We need 3,000 housings a year to hold the root of an air-driven rubber finger and feed it air at −50 to 120 kPa. Origin: middle of the joint face's lower edge, x outward, z up.

- Bracket: flat at x = 0 up to z = 30.5, with M3 threads at y ±8.2, z 25.8, for M3 × 8 button screws.
- Finger: its collar enters from x = 0, fills x 3 to 18.8, z 2 to 10, and is 18.8 mm wide, tapering 2° a side. Above z = 7.2 a rim stands 1.1 mm proud at the sides. Air pushes it down with 21 N. The neck leaves downward, its back at x = 12.9, and needs 1.4 mm to swell.
- Root support: sits on the collar up to z = 19.7; its 7.3 mm nose, with an O-ring 8.2 mm across, ends at x = 23, z = 14.5.
- Cover: 21.6 × 20.8 × 2.8 mm, flush, two M2.5 × 8 screws at y ±7.1, z 17.
- Elbow: M5, 4 mm stud, z = 14.5.

The brief describes a deep, stepped room that opens on one side. Die casting in A380 forms it in one shot, parted at the joint face, with 1.5° of draft outside and 2° inside to match the collar. The gland, port, port face and screw holes are machined.

Ledges 1.1 mm wide in both side walls carry the collar's rim against the 21 N. At the back, the floor ends at x = 14.3 in a lip under the collar, rounded R1 above and below so that it does not cut the swelling neck. Lead-ins on walls and ledges guide the collar in.

The gland is 7.5 mm across and 4.2 mm deep. Its 30° mouth opens to 8.6 mm, wider than the ring's 8.2 mm, so the ring is not sheared. Behind it, 4.1 mm of M5 thread takes the 4 mm stud.

A 6 mm neck rises to z = 30. Its counterbores leave 3.4 mm under the screw heads, so 4.6 mm of each M3 screw enters the bracket.

CAD program (build123d, mm):

```python
"""Housing."""

from math import radians, tan
from build123d import *

BASE = (Align.CENTER, Align.CENTER, Align.MIN)
HANGING = (Align.CENTER, Align.CENTER, Align.MAX)
HOUSING_W = 24.4
HOUSING_H = 21.5
HOUSING_L = 25.3
HOUSING_R = 3
HOUSING_FOOT_R = 0.6
OUTER_DRAFT = 1.5
NECK_T = 6
NECK_H = 30
NECK_R = 3.5
NECK_BLEND = 2.5
NECK_EDGE_R = 0.6
NECK_SCREW_Y = 8.2
NECK_SCREW_Z = 25.8
NECK_HOLE_D = 3.4
NECK_CBORE_D = 6
NECK_GRIP = 3.4
PORT_Z = 14.5
PORT_THREAD = 5  # M5 x 0.8 air port
PORT_FACE = 27.3
BOSS_D = 9.4
BOSS_BLEND = 0.6
BOSS_EDGE_R = 0.6
INNER_DRAFT = 2
ROOM_L = 19
ROOM_W = 19.2
ROOM_FLOOR = 2
ROOM_TOP = 19.9
ROOM_R = 1.6
ROOM_END_R = 0.8
LEDGE = 1.1  # carries the finger's rim, in both side walls and in the closing piece
LEDGE_Z = 7.2
RIM_ROOM_TOP = 13
LIP_X = 14.3  # the floor's round edge stands in the finger's first notch, just clear of it at 120 kPa
LIP_R = 1  # above and below; the slot's sides have the lower radius too
FLARE = 55  # degrees through which the lower radius runs
FLARE_Z = 0.8
ENTRY = (1.2, 0.5)  # length and depth of the collar's lead-in on walls and ledges
GLAND_D = 7.5
GLAND_DEPTH = 4.2
GLAND_MOUTH_D = 8.6  # wider than the O-ring, which is 8.2 across in its groove
GLAND_LEAD_ANGLE = 30
THREAD_LEAD_IN = 0.2
CLOSING_SCREW_Y = 7.1
CLOSING_SCREW_Z = 17
CLOSING_THREAD = 2.5
CLOSING_THREAD_L = 7
CLOSING_DRILL_D = 2.05
CLOSING_DRILL_L = 8.5
CORNER_BOSS_R = 2.4
CLOSING_T = 2.8
CLOSING_W = 21.6
CLOSING_H = 20.8
CLOSING_R = 1.5
CLOSING_PLAY = 0.2  # each side, between the cover and the housing's rebate
CLOSING_DRAFT = 3
NECK_HOLES = [(side * NECK_SCREW_Y, NECK_SCREW_Z) for side in (-1, 1)]
CLOSING_HOLES = [(side * CLOSING_SCREW_Y, CLOSING_SCREW_Z) for side in (-1, 1)]
BOSS_Y, BOSS_Z = CLOSING_SCREW_Y - CORNER_BOSS_R, CLOSING_SCREW_Z - CORNER_BOSS_R
GLAND_FLOOR = ROOM_L + GLAND_DEPTH
GLAND_LEAD_L = (GLAND_MOUTH_D - GLAND_D) / 2 / tan(radians(GLAND_LEAD_ANGLE))


def slope(degrees):
    return tan(radians(degrees))


def rounded_outline(corners):
    """A face from corners (x, y, radius)."""
    with BuildSketch() as outline:
        with BuildLine():
            Polyline(*[c[:2] for c in corners], close=True)
        make_face()
        for x, y, r in corners:
            if r:
                fillet(outline.vertices().sort_by_distance((x, y, 0))[0], r)
    return outline.sketch


def mirrored(half):
    """Corners of an outline that is symmetric about x = 0, from those of its right half."""
    return half + [(-x, y, r) for x, y, r in reversed(half) if x]


def facing_in(x):
    """A plane at x whose normal points to -x, out through the joint face; its own x is the piece's -y."""
    return Plane((x, 0, 0), x_dir=(0, -1, 0), z_dir=(-1, 0, 0))


def housing_skin():
    """The housing's outside, solid."""
    rise = HOUSING_L * slope(OUTER_DRAFT)
    blend_x = NECK_T - NECK_EDGE_R / 2
    side = rounded_outline([(0, 0, 0), (HOUSING_L, rise, 0), (HOUSING_L, HOUSING_H - rise, 0), (blend_x, HOUSING_H - blend_x * slope(OUTER_DRAFT), NECK_BLEND), (blend_x, NECK_H - NECK_R, 0), (0, NECK_H - NECK_R, 0)])
    crown = rounded_outline(mirrored([(HOUSING_W / 2, HOUSING_H / 2, 0), (HOUSING_W / 2, NECK_H, NECK_R)]))
    with BuildPart() as neck:
        with BuildSketch(Plane.YZ):
            add(crown)
        extrude(amount=NECK_T, taper=OUTER_DRAFT)
        fillet(neck.faces().sort_by(Axis.X)[-1].edges(), NECK_EDGE_R)
    with BuildPart() as skin:
        with BuildSketch(Plane.XZ):
            add(side)
        extrude(amount=HOUSING_W, both=True)
        with BuildSketch():
            Polygon((0, -HOUSING_W / 2), (HOUSING_L, rise - HOUSING_W / 2), (HOUSING_L, HOUSING_W / 2 - rise), (0, HOUSING_W / 2), align=None)
        extrude(amount=NECK_H, mode=Mode.INTERSECT)
        fillet([e for e in skin.edges() if e.center().X > NECK_T - 1 and e.center().Z > 1 and (abs(e.center().Y) > 1 or e.center().X > HOUSING_L - 1)], HOUSING_R)
        fillet([e for e in skin.edges() if e.center().X > 1 and e.center().Z < 1], HOUSING_FOOT_R)
        add(neck.part)
        with BuildSketch(Plane.YZ.offset(ROOM_L)):
            with Locations((0, PORT_Z)):
                Circle(BOSS_D / 2 + (PORT_FACE - ROOM_L) * slope(OUTER_DRAFT))
        extrude(amount=PORT_FACE - ROOM_L, taper=OUTER_DRAFT)
        fillet([e for e in skin.edges(Select.NEW) if e.center().X < PORT_FACE - 1], BOSS_BLEND)
        fillet(skin.faces().sort_by(Axis.X)[-1].edges(), BOSS_EDGE_R)
    return skin.part


def room_half_width(x):
    return ROOM_W / 2 - x * slope(INNER_DRAFT)


def room_core(play=0):
    """The housing's room, between the bosses of the closing screws; with play, what fits into it."""
    side = ROOM_W / 2 - play
    section = rounded_outline(mirrored([(side, ROOM_FLOOR, ROOM_R), (side, BOSS_Z, ROOM_R), (BOSS_Y, BOSS_Z, CORNER_BOSS_R), (BOSS_Y, ROOM_TOP, ROOM_R)]))
    with BuildPart() as core:
        with BuildSketch(Plane.YZ):
            add(section)
        extrude(amount=ROOM_L - play, taper=INNER_DRAFT)
        fillet(core.faces().sort_by(Axis.X)[-1].edges(), ROOM_END_R)
    return core.part


def rim_core(play=0):
    """The wider part of the room, above the ledges."""
    with BuildPart() as core:
        with BuildSketch(Plane.YZ):
            with Locations((0, LEDGE_Z)):
                Rectangle(ROOM_W + 2 * (LEDGE - play), RIM_ROOM_TOP - LEDGE_Z, align=(Align.CENTER, Align.MIN))
        extrude(amount=ROOM_L - play, taper=INNER_DRAFT)
        fillet(core.edges().filter_by_position(Axis.X, 1, ROOM_L + 1), ROOM_END_R)
    return core.part


def slot_core():
    """The slot through which the finger leaves the housing, with its bell mouth."""
    start = -1
    plan = rounded_outline([(start, -room_half_width(start), 0), (LIP_X, -room_half_width(LIP_X), ROOM_R), (LIP_X, room_half_width(LIP_X), ROOM_R), (start, room_half_width(start), 0)])
    with BuildPart() as core:
        for amount, taper in ((ROOM_FLOOR + 2 * ROOM_R, 0), (-FLARE_Z - 0.3, -FLARE)):
            with BuildSketch(Plane.XY.offset(FLARE_Z)):
                add(plan)
            extrude(amount=amount, taper=taper)
        split(bisect_by=Plane.YZ)
        fillet([e for e in core.edges() if abs(e.center().Z - FLARE_Z) < 0.01 and e.center().X > 1], LIP_R)
    return core.part


def entry_core():
    """The lead-ins for the finger's collar, on the side walls and on the ledges."""
    length, depth = ENTRY
    start, end = CLOSING_T - length / 4, CLOSING_T + length
    flare = depth * (end - start) / length
    wall, ledge = room_half_width(end), LEDGE_Z + end * slope(INNER_DRAFT)
    with BuildPart() as core:
        with BuildSketch(Plane.XZ):
            Polygon((start, ledge - flare), (end + 2 * length, ledge + 2 * depth), (start, ledge + 2 * depth), align=None)
        extrude(amount=HOUSING_W, both=True)
        with BuildSketch():
            Polygon(*[(x, side * (room_half_width(x) + LEDGE)) for x, side in ((0, -1), (ROOM_L, -1), (ROOM_L, 1), (0, 1))], align=None)
        extrude(amount=HOUSING_H, mode=Mode.INTERSECT)
        with BuildSketch(Plane.XY.offset(-1)):
            Polygon((start, -wall - flare), (end, -wall), (end, wall), (start, wall + flare), align=None)
        extrude(amount=ledge + 1 + depth)
    return core.part


def housing_casting():
    """The housing as cast, without holes and machining stock."""
    skin, cores, entry = housing_skin(), [room_core(), rim_core(), slot_core()], entry_core()
    rebate_y = CLOSING_W / 2 + CLOSING_PLAY
    rebate = rounded_outline(mirrored([(rebate_y, -1, 0), (rebate_y, CLOSING_H + CLOSING_PLAY, CLOSING_R)]))
    with BuildPart() as casting:
        add(skin)
        add(cores, mode=Mode.SUBTRACT)
        fillet([e for e in casting.edges() if LIP_X - ROOM_R < e.center().X < LIP_X + 0.01 and ROOM_FLOOR < e.center().Z < ROOM_FLOOR + ROOM_R and e.bounding_box().size.Y > 1], LIP_R)  # the lip's upper edge
        add(entry, mode=Mode.SUBTRACT)
        with BuildSketch(Plane.YZ):
            add(rebate)
        extrude(amount=CLOSING_T, taper=CLOSING_DRAFT, mode=Mode.SUBTRACT)
    return casting.part


casting = housing_casting()
with BuildPart() as housing:
    add(casting)
    with Locations(facing_in(ROOM_L)), Locations((0, PORT_Z)):
        Cylinder(GLAND_MOUTH_D / 2, ROOM_END_R, align=BASE, mode=Mode.SUBTRACT)
        Cone(GLAND_D / 2, GLAND_MOUTH_D / 2, GLAND_LEAD_L, align=HANGING, mode=Mode.SUBTRACT)
        Cylinder(GLAND_D / 2, GLAND_DEPTH, align=HANGING, mode=Mode.SUBTRACT)
    with Locations(Plane.YZ.offset(PORT_FACE)), Locations((0, PORT_Z)):
        CounterSinkHole(PORT_THREAD / 2, PORT_THREAD / 2 + THREAD_LEAD_IN, PORT_FACE - GLAND_FLOOR, counter_sink_angle=90)
    with Locations(facing_in(CLOSING_T)), Locations(*CLOSING_HOLES):
        CounterSinkHole(CLOSING_THREAD / 2, CLOSING_THREAD / 2 + THREAD_LEAD_IN, CLOSING_THREAD_L, counter_sink_angle=90)
        Cylinder(CLOSING_DRILL_D / 2, CLOSING_DRILL_L, align=HANGING, mode=Mode.SUBTRACT)
    for d, start in ((NECK_HOLE_D, 0), (NECK_CBORE_D, NECK_GRIP)):
        with BuildSketch(Plane.YZ.offset(start)):
            with Locations(*NECK_HOLES):
                Circle(d / 2)
        extrude(amount=NECK_T + NECK_BLEND, mode=Mode.SUBTRACT)

result = housing.part
```
